- Ballast in the base of a desk lamp. It must weigh at least 2 kg, so that the lamp stays up with its arm stretched out.
- Datum: centre of the underside; x runs to the rear.
- A sheet cover rests on its top, 20 mm up. The cover is 158 mm across inside, with a 1.9 mm corner radius.
- The arm's M10 tube comes down at x = 48, with a 20 mm washer and a 14 mm hexagon nut, 5 mm thick together, pulling up from below. Two 2.5 mm pegs, 7.7 mm in front of and behind the tube, enter by 2.1 mm.
- An electrical box, 34 x 22 x 13 mm, sits inside from x = -13 to 21, held by an M3 screw at x = -17. A cord enters at the rear, 8 mm up, and needs room for a slack bow.
- A closing plate below has M3 screws at 45 mm to each side. Their seats rise 1.8 mm and are 11.6 mm across.
- Dry rooms; hidden; 30,000 a year.

The room is about 20 mm high and must also hold wiring, so density decides. Grey iron gives 318 cm3 x 7.2 = 2.3 kg; concrete in the same shape would give about 0.8 kg.

It is sand cast, with 2 degrees of draft. The top is 153 mm across, which leaves 2.6 mm all round inside the cover for casting tolerance and paint.

One channel, 30 mm wide and 16 mm high, runs out to the rear edge. It takes the nut, the box and the slack cable, and leaves 4 mm of iron above for the nut to clamp. The box's M3 thread goes through that same 4 mm, which is eight turns deep. The channel's roof has 3 mm fillets.

Holes of 10.5 mm for the tube and 3 mm for the pegs are drilled. The plate's screws get blind M3 threads, 7 mm deep, that start in recesses 1.8 mm deep, so the plate can lie flat on the iron.

The part in OpenSCAD (millimetres):

```openscad
// Weight.

$fn = 96;

THREAD_CLEAR = 10.5;
BREAK = 0.3;
BASE_D = 160;
BASE_H = 23;
ARM_X = 48;
COVER_T = 0.91;
PAD_T = 1.5;
PLATE_T = 0.61;
DIMPLE_H = 1.8;
RECESS_D = 11;
PLATE_SCREWS = [[0, 45], [0, -45]];
PLATE_TAP = 7;
PLATE_DRILL = 9;
FOOT = PAD_T + PLATE_T;
PEG_R = 7.7;
PEG_HOLE = 3;
WEIGHT_D = 153;
WEIGHT_EDGE = 2;
WEIGHT_H = BASE_H - COVER_T - FOOT;
// room for nut and cord under the weight
CHANNEL_W = 30;
CHANNEL_H = 16;
CHANNEL_X = -10;
CHANNEL_R = 3;
BOX_SCREW = 3;
BOX_PITCH = 0.5;
BOX_SCREW_X = -17;
DRAFT = 2;
PEGS = [for (side = [1, -1]) [ARM_X + side * PEG_R, 0]];
EPS = 0.01;

// A blind hole from z = 0 up, with the drill's point.
module tapped_hole(d, pitch, tap, drill) {
    drill_r = (d - pitch) / 2;
    rotate_extrude()
        polygon([
            [0, -EPS],
            [d / 2 + BREAK + EPS, -EPS],
            [d / 2, BREAK],
            [d / 2, tap],
            [drill_r, tap],
            [drill_r, drill],
            [0, drill + drill_r / tan(59)],
        ]);
}

// A disc of radius r at z = 0 that narrows upward by the draft, its top edge rounded.
module drafted_disc(r, h, edge) {
    steps = 24;
    edge_x = r - (h - edge) * tan(DRAFT) - edge / cos(DRAFT);
    rotate_extrude()
        polygon(concat(
            [[0, 0], [r, 0]],
            [for (i = [0 : steps])
                let (a = DRAFT + (90 - DRAFT) * i / steps)
                [edge_x + edge * cos(a), h - edge + edge * sin(a)]],
            [[0, h]]
        ));
}

module channel() {
    hull()
        for (x = [CHANNEL_X, BASE_D - CHANNEL_X])
            translate([x, 0, -EPS])
                drafted_disc(CHANNEL_W / 2 + EPS * tan(DRAFT), CHANNEL_H + EPS, CHANNEL_R);
}

module recess() {
    translate([0, 0, -EPS])
        cylinder(h = DIMPLE_H + EPS, r1 = RECESS_D / 2 + DIMPLE_H + EPS, r2 = RECESS_D / 2);
}

module weight_casting() {
    difference() {
        translate([0, 0, WEIGHT_H])
            mirror([0, 0, 1])
                drafted_disc(WEIGHT_D / 2, WEIGHT_H, WEIGHT_EDGE, $fn = 360);
        channel();
        for (p = PLATE_SCREWS)
            translate(p)
                recess();
    }
}

module hole(d) {
    translate([0, 0, -EPS])
        cylinder(h = WEIGHT_H + 2 * EPS, d = d);
}

module weight() {
    difference() {
        weight_casting();
        translate([ARM_X, 0])
            hole(THREAD_CLEAR);
        for (p = PEGS)
            translate(p)
                hole(PEG_HOLE);
        translate([BOX_SCREW_X, 0])
            hole(BOX_SCREW);
        for (p = PLATE_SCREWS)
            translate([p.x, p.y, DIMPLE_H])
                tapped_hole(BOX_SCREW, BOX_PITCH, PLATE_TAP, PLATE_DRILL);
    }
}

weight();
```
